A hose spigot turns in the collar of a pool cleaner, and we want a replaceable bearing between the two ASA parts. It must also be the seal: a small leak is welcome, sand jamming it is not.

Heights count from the collar's foot, toward the hose. The collar's bore is 44.1 mm at 17.5 and 44.3 mm near its top face at 25.5. Two windows in that face, opposite each other, are 20 mm wide and run from 24.1 to 27.5 mm radius. The spigot's stem is 39.6 to 39.8 mm, and its 55 mm shoulder has its underside at 27.55.

Suction of 0.3 bar pulls the shoulder down with up to 71 N while the hose turns it slowly. The bearing must not turn in the collar. Chlorinated water is the only lubricant.

Acetal would be the usual choice for such a bush, but chlorine attacks it. HDPE slides well on ASA and stands pool water, so I mould a flanged bush in that.

The flange is 57 mm across and 2 mm thick. It fills the height between collar and shoulder to within 0.05 mm, and that close face is the seal. Eighteen grooves, 3 mm wide and 0.5 deep, run across the face and on down the bore, where they are a little over 0.4 deep. Suction draws water through them and flushes sand inward. About 670 mm² of face remains, so 71 N is 0.1 MPa.

The bore is 40 mm, 0.2 mm clear of the stem all round where it is narrowest. Two keys, 19.4 mm wide and 1.5 high, stand in the collar's windows and stop the bush from turning.

The mould parts at the flange's rim, so no line crosses the thrust face.

CAD program (CadQuery, mm):

```python
"""Bearing ring. A flanged bush; suction pulls the spigot's shoulder onto it. Shallow grooves run across that face and down the bore, and flush sand inward."""

import cadquery as cq

LEAD_IN = 0.5
COLLAR_R = 30
COLLAR_BORE_R = 27.4
COLLAR_H = 25.5
SLEEVE_R = 24.3
SLEEVE_FOOT = 17.5
LUG_HALF = 9
BUSH_R, BUSH_BORE_R, BUSH_FOOT, BUSH_FLANGE_R, BUSH_FLANGE_T = 22, 20, SLEEVE_FOOT + 0.5, 28.5, 2
BUSH_GROOVES, GROOVE_W, GROOVE_DEPTH, BUSH_KEY_H = 18, 3, 0.5, 1.5

top = COLLAR_H + BUSH_FLANGE_T
ring = (
    cq.Workplane("XZ")
    .polyline([
        (BUSH_BORE_R, BUSH_FOOT),
        (BUSH_R - 0.1 - LEAD_IN, BUSH_FOOT),
        (BUSH_R - 0.1, BUSH_FOOT + LEAD_IN),
        (BUSH_R, COLLAR_H),
        (BUSH_FLANGE_R, COLLAR_H),
        (BUSH_FLANGE_R, top),
        (BUSH_BORE_R + 0.1 + LEAD_IN, top),
        (BUSH_BORE_R + 0.1, top - LEAD_IN),
    ])
    .close()
    .revolve(360, (0, 0, 0), (0, 1, 0))
)

floor, back = top - GROOVE_DEPTH, BUSH_BORE_R + GROOVE_DEPTH
groove_section = (
    cq.Workplane("YZ")
    .polyline([
        (0.15 - GROOVE_W / 2, BUSH_FOOT - 1),
        (GROOVE_W / 2 - 0.15, BUSH_FOOT - 1),
        (GROOVE_W / 2, top + 1),
        (-GROOVE_W / 2, top + 1),
    ])
    .close()
    .extrude(COLLAR_R)
)
groove = (
    cq.Workplane("XZ")
    .polyline([
        (BUSH_BORE_R - 1, BUSH_FOOT - 1),
        (back - 0.1, BUSH_FOOT - 1),
        (back + 0.05, floor),
        (COLLAR_R, floor),
        (COLLAR_R, top + 1),
        (BUSH_BORE_R - 1, top + 1),
    ])
    .close()
    .extrude(GROOVE_W, both=True)
    .edges(cq.selectors.NearestToPointSelector((back + 0.05, 0, floor)))
    .fillet(0.8)
    .intersect(groove_section)
)
for i in range(BUSH_GROOVES):
    ring = ring.cut(groove.rotate((0, 0, 0), (0, 0, 1), i * 360 / BUSH_GROOVES))

# two keys stand in the collar's windows
keys = (
    cq.Workplane("YZ")
    .polyline([
        (SLEEVE_R + 0.3, COLLAR_H - BUSH_KEY_H),
        (COLLAR_BORE_R - 0.4, COLLAR_H - BUSH_KEY_H),
        (COLLAR_BORE_R - 0.1, COLLAR_H),
        (SLEEVE_R + 0.1, COLLAR_H),
    ])
    .close()
    .revolve(360, (0, 0, 0), (0, 1, 0))
    .intersect(cq.Workplane("XY").box(3 * COLLAR_R, 2 * LUG_HALF + 1.4, 3 * COLLAR_H))
)

result = ring.union(keys)
```
